A travelling welding column runs on two profile rails along a floor track, which is built in welded sections 2,750 mm long. This part is the seat between a rail and the section's girder. Positions are from the section's middle.

- Girder: box section with 8 mm walls; its top is flat to 43 mm outward from the rail's centre line.
- Rail: 45 mm wide, held by M12 screws with 21 mm of grip. Rails butt at the section's middle; the screws stand at 62.5 mm and then every 105 mm, 13 to each side.
- One rail of the pair needs a straight stop along its side.
- Neighbouring sections touch only at their girder flanges.
- A runner block presses with about 26 kN, or pulls up with about 9 kN.
- The seat must be true after the section has been welded.
- 240 a year.

The girder's 8 mm wall is too thin for an M12 thread and will not be flat after welding, so the rail gets a bar of its own. I saw it from 25 mm flat steel, weld it on, stress-relieve the section, then mill and grind the bar to 21 mm. The 4 mm of stock takes up the weld distortion. An M12 × 35 screw then has 14 mm of thread, more than its diameter, for the 9 kN pull.

The bar is 70 mm wide. The side stop is a row of five 8 mm pins, 630 mm apart and 26.5 mm from the centre line. Their outer edge lies at 30.5 mm, so 4.5 mm of steel remains outside them. Pins need only reamed holes, where a milled shoulder would need a thicker bar. All bars have the holes, though only one rail uses them.

At 2,748 mm the bar ends 1 mm short of each section end, so it never holds the flanges apart.

The model, in CadQuery:

```python
"""X rail pad."""

import math
import cadquery as cq


def row(count, pitch):
    return [(k - (count - 1) / 2) * pitch for k in range(count)]


# size 45 profile rail
RAIL_W = 45
RAIL_SCREW = 12
RAIL_PITCH = 105
RACK_PITCH = 125  # of the racks' screws
PAD_STOCK = 4
PAD_T = 25 - PAD_STOCK
RAIL_PIN_D = 8
SECTION = 22 * RACK_PITCH
SECTION_PART = SECTION - 2  # walls, seat bars, covers and troughs: only the girders' flanges meet
PAD_45 = 70
X_RAIL_HOLES = row(26, RAIL_PITCH)
X_RAIL_PINS = row(5, 630)
X_RAIL_PAD_HOLES = sorted(y - math.copysign(SECTION / 2, y) for y in X_RAIL_HOLES)

pins = [((RAIL_W + RAIL_PIN_D) / 2, y) for y in X_RAIL_PINS]

result = (
    cq.Workplane("XY")
    .box(PAD_45, SECTION_PART, PAD_T, centered=(True, True, False))
    .faces(">Z")
    .workplane(origin=(0, 0, PAD_T))
    .pushPoints([(0, y) for y in X_RAIL_PAD_HOLES])
    .hole(RAIL_SCREW)
    .pushPoints(pins)
    .hole(RAIL_PIN_D)
)
```
